Our toy dragon needs a tail that curves from its rear beam down toward the floor, and to which a child can add pieces in other builds.

Datum: the pin axis at the rear beam's grid plane, with the tail going backward from there. A pin stands out 4.6 mm from that plane. It is a slit pin of 7.75 mm that wants a 7.6 mm hole, with a mouth 8.4 mm wide and 0.9 mm deep for its collar. A second, identical hole should face straight down, 20 mm behind and 20 mm below the datum, so that added pieces stay on the 10 mm grid.

The floor lies 26 mm below the datum at the beam and rises by 1.6 mm for every 10 mm backward; the tail must not touch it. There is 10 mm of width. A child may push a pin into the lower hole with 50 N. 40,000 a year.

A quarter circle takes the beam from backward to straight down in one sweep. With a 17.5 mm radius and 2.5 mm of straight at each end it lands exactly 20 mm back and 20 mm down. The section is 9.8 mm square. Its lowest rear corner, 24.9 mm back, clears the floor by about 2 mm.

Each end has a blind hole 5.1 mm deep, just more than the pin. The ends stay solid round these holes. Between them the curve is hollowed from both sides, leaving 1.2 mm walls, a 1.4 mm web in the middle and one cross rib at 45 degrees, so that it cools evenly.

A 50 N push at the lower end bends the root with 50 × 20 = 1,000 N mm. The hollowed section has about 99 mm³, so 10 N/mm², easy for ABS. It is injection moulded, parted on the middle plane, with one slide for each end hole. The pin only grips, so a good tug takes the tail off unharmed. So would that 50 N push, unless the child holds the tail meanwhile.

The part in FreeCAD (millimetres):

```python
"""Tail. A quarter circle of beam with a socket in each end; it starts at the origin along +X and bends toward -Y."""

import FreeCAD as App
import Part
from FreeCAD import Vector
from math import radians, sqrt, tan

PITCH = 10
GAP = 0.1                       # each face stands this far inside its grid line
BEAM = PITCH - 2 * GAP
HALF = BEAM / 2
BORE = 7.6
MOUTH, MOUTH_DEPTH = 8.4, 0.9   # counterbore that takes a pin's collar or bead; its floor is a cone of 45 degrees, and leads the pin in
SEAT = GAP + MOUTH_DEPTH        # from a grid line to the foot of that cone
CONE = (MOUTH - BORE) / 2
DRAFT = 0.6
SLOPE = tan(radians(DRAFT))
WEB = 1.4                       # left between the pockets of the two faces
SOCKET_DEPTH = 5.1
TAIL_BEND, TAIL_LEAD = 17.5, 2.5    # the tail's quarter circle, and the straight at each end of it


def turned(points):
    """A body of revolution about Z from (radius, z) points."""
    corners = [Vector(r, 0, z) for r, z in points]
    face = Part.Face(Part.makePolygon(corners + corners[:1]))
    return face.revolve(Vector(0, 0, 0), Vector(0, 0, 1), 360)


def tapered(diameter, depth):
    """The radius of a hole, or of the pin that fits it, at a depth under the grid plane: both have the same draft."""
    return diameter / 2 - (depth - SEAT) * SLOPE


def socket(depth=SOCKET_DEPTH):
    """The kit's blind hole, down from a grid plane at z = 0."""
    return turned([(0, 1), (tapered(MOUTH, -1), 1), (MOUTH / 2, CONE - SEAT), (BORE / 2, -SEAT), (tapered(BORE, depth), -depth), (0, -depth)])


wall, reach = 1.2, TAIL_LEAD + TAIL_BEND
centre, solid_end = Vector(TAIL_LEAD, -TAIL_BEND, 0), SOCKET_DEPTH + wall - TAIL_LEAD


def line(start, end):
    return Part.LineSegment(start, end).toShape()


def arc(start, end):
    """The short arc about the tail's centre."""
    middle = (start + end) * 0.5 - centre
    middle.normalize()
    return Part.Arc(start, centre + middle * (start - centre).Length, end).toShape()


def beam_profile(z):
    """The beam's outline at a height, drawn in by the draft on both sides of z = 0."""
    inset = abs(z) * SLOPE
    half, end = HALF - inset, GAP + inset
    p = [
        Vector(end, half, 0),
        Vector(TAIL_LEAD, half, 0),
        Vector(reach + half, -TAIL_BEND, 0),
        Vector(reach + half, end - reach, 0),
        Vector(reach - half, end - reach, 0),
        Vector(reach - half, -TAIL_BEND, 0),
        Vector(TAIL_LEAD, -half, 0),
        Vector(end, -half, 0),
    ]
    wire = Part.Wire([
        line(p[0], p[1]), arc(p[1], p[2]), line(p[2], p[3]), line(p[3], p[4]),
        line(p[4], p[5]), arc(p[5], p[6]), line(p[6], p[7]), line(p[7], p[0]),
    ])
    return wire.translated(Vector(0, 0, z))


def pocket_profile(z):
    """The outline of the pocket next to the start, at a height above the web."""
    inset = (HALF - z) * SLOPE
    inner = TAIL_BEND - HALF + wall + inset
    outer = TAIL_BEND + HALF - wall - inset
    side, rib = solid_end + inset, wall / 2 + inset

    def at_side(radius):
        return centre + Vector(side, sqrt(radius**2 - side**2), 0)

    def at_rib(radius):
        along = sqrt(radius**2 - rib**2)
        return centre + Vector((along - rib) / sqrt(2), (along + rib) / sqrt(2), 0)

    a, b, c, d = at_side(inner), at_side(outer), at_rib(outer), at_rib(inner)
    wire = Part.Wire([line(a, b), arc(b, c), line(c, d), arc(d, a)])
    return wire.translated(Vector(0, 0, z))


upper = Part.makeLoft([beam_profile(0), beam_profile(HALF)], True, True)
lower = Part.makeLoft([beam_profile(0), beam_profile(-HALF)], True, True)
tail = upper.fuse(lower)

pocket = Part.makeLoft([pocket_profile(WEB / 2), pocket_profile(HALF)], True, True)
pockets = [pocket, pocket.mirror(centre, Vector(1, -1, 0))]
pockets += [p.mirror(Vector(0, 0, 0), Vector(0, 0, 1)) for p in pockets]
for p in pockets:
    tail = tail.cut(p)

for position, z_dir in ((Vector(0, 0, 0), Vector(-1, 0, 0)), (Vector(reach, -reach, 0), Vector(0, -1, 0))):
    place = App.Placement(position, App.Rotation(Vector(0, 0, 1), z_dir))
    tail = tail.cut(socket().transformed(place.toMatrix()))

result = tail
Part.show(result)
```
